Inside a robot's wrist, drive comes in through a pair of mitre gears and goes on to a large spur gear. One shaft links them. Distances run along it from the point where the mitre axes cross.

- Ball bearing 6 x 15 x 5 at -22 to -17.
- Mitre gear, 8 mm bore, from 7.5 to 21, with a 2 mm keyway from 12.5 on. Its rim is thin from 7.5 to 12.5 and must not be strained there.
- A shim and spacer of 8.1 mm bore fill the space from 21 to 30.5.
- Ball bearing 12 x 24 x 6 at 30.5 to 36.5, then its retainer, 20 mm bore, to 38.
- Spur gear: module 1, 60 teeth, at 39 to 47, its axis parallel and 43 mm away.
- The other mitre gear's face is 7.5 mm from the crossing point; its tooth tips reach in to 6.7 mm.
- Peak torque 2.1 N m, up to 4,330 rpm, in grease.
- 300 a year.

The 43 mm centre distance with 60 teeth asks for 26 teeth here. I cut them on the shaft itself, so there is no joint to run out of true.

The steel is 16MnCr5: turned, hobbed, case-hardened for the teeth, then ground on the seats. The diameters only grow toward the pinion, 6, 7.5, 8, 12 and 15 mm, so every neighbour slides on from the thin end. The teeth's root is 23.5 mm, so the hob runs out freely over the 15 mm collar.

Under the mitre gear's thin rim the seat is 7.97 mm and loose. From 12.5 on it is 8.01 mm and grips the hub, with a 2 mm keyway. The keyway leaves a core of 6.8 mm, where 2.1 N m gives about 34 MPa in shear.

The 7.5 mm stem passes the other mitre gear's tooth tips with 3 mm to spare. The teeth are 7 mm wide and start 1 mm beyond the retainer.

The part in CadQuery (millimetres):

```python
"""Pinion shaft."""

import math
import cadquery as cq

LEAD_IN = 0.5


def polar(r, angle):
    return r * math.cos(math.radians(angle)), r * math.sin(math.radians(angle))


def shoulder(d, low, high, start=LEAD_IN):
    """Corners of one diameter of a turned piece, with the chamfer at its start."""
    return [*([(d / 2 - start, low)] if start else []), (d / 2, low + start), (d / 2, high)]


PRESSURE_ANGLE, BACKLASH = 20, 0.08


def gear(module, teeth, width, z):
    """Involute teeth; the first points along +x. Each flank is one arc."""
    pitch, angle = module * teeth / 2, math.radians(PRESSURE_ANGLE)
    base, tip, root = pitch * math.cos(angle), pitch + module, pitch - 1.25 * module

    def involute(r):
        a = math.acos(min(base / r, 1))
        return math.tan(a) - a

    def half(r):
        return math.degrees((math.pi * module / 2 - BACKLASH) / 2 / pitch + involute(pitch) - involute(r))

    radii = (root, pitch - 0.2 * module, tip)
    outline = cq.Workplane("XY", origin=(0, 0, z))
    for k in range(teeth):
        middle = 360 * k / teeth
        up, down = ([polar(r, middle + way * half(r)) for r in radii] for way in (-1, 1))
        outline = outline.lineTo(*up[0]) if k else outline.moveTo(*up[0])
        outline = outline.threePointArc(up[1], up[2]).lineTo(*down[2]).threePointArc(down[1], down[0])
    return outline.close().extrude(width)


GEAR6_MODULE = 1
PINION6_TEETH = 26
MITRE_BORE = 8
MITRE_BACK = 21
MITRE_FRONT = 7.5
MITRE_SEAT, MITRE_PRESS, MITRE_RELIEF = 12.5, 0.01, 0.03
MITRE_KEY = (2, 0.8, 8)  # DIN 6885 A: width, height above the shaft, length
MITRE_KEY_MIDDLE = (MITRE_SEAT + MITRE_BACK) / 2  # of the key, along the shaft
PINION_BEARING, PINION_BEARING_AT = (12, 24, 6), 30.5  # 6901; it takes the thrust
TAIL_BEARING, TAIL_BEARING_AT = (6, 15, 5), -22  # 696; it floats
MITRE_SPACER_D = 15
GEAR6_ROOM_TOP = -PINION_BEARING_AT - PINION_BEARING[2]
PINION6_Z, PINION6_WIDTH = 2.5 - GEAR6_ROOM_TOP, 7

TAIL_END = TAIL_BEARING_AT + TAIL_BEARING[2]
JOURNAL_START = PINION_BEARING_AT + 0.5

pinion_stem_profile = [
    *shoulder(TAIL_BEARING[0], TAIL_BEARING_AT, TAIL_END),
    *shoulder(MITRE_BORE - 0.5, TAIL_END, MITRE_FRONT - 0.5, 0),
    *shoulder(MITRE_BORE - MITRE_RELIEF, MITRE_FRONT, MITRE_SEAT, 0),
    *shoulder(MITRE_BORE + MITRE_PRESS, MITRE_SEAT, JOURNAL_START, 0),
    *shoulder(PINION_BEARING[0], JOURNAL_START, -GEAR6_ROOM_TOP),
    *shoulder(MITRE_SPACER_D, -GEAR6_ROOM_TOP, PINION6_Z, 0),
]

shaft = (
    cq.Workplane("XZ")
    .polyline([(0, TAIL_BEARING_AT), *pinion_stem_profile, (0, PINION6_Z)])
    .close()
    .revolve(360, (0, 0), (0, 1))
    .union(gear(GEAR6_MODULE, PINION6_TEETH, PINION6_WIDTH, PINION6_Z))
)

key_width, key_height, key_length = MITRE_KEY
key_floor = MITRE_BORE / 2 + key_height - key_width
key = (
    cq.Workplane("YZ", origin=(key_floor, 0, MITRE_KEY_MIDDLE))
    .slot2D(key_length, key_width, 90)
    .extrude(key_width)
)

result = shaft.cut(key)
```
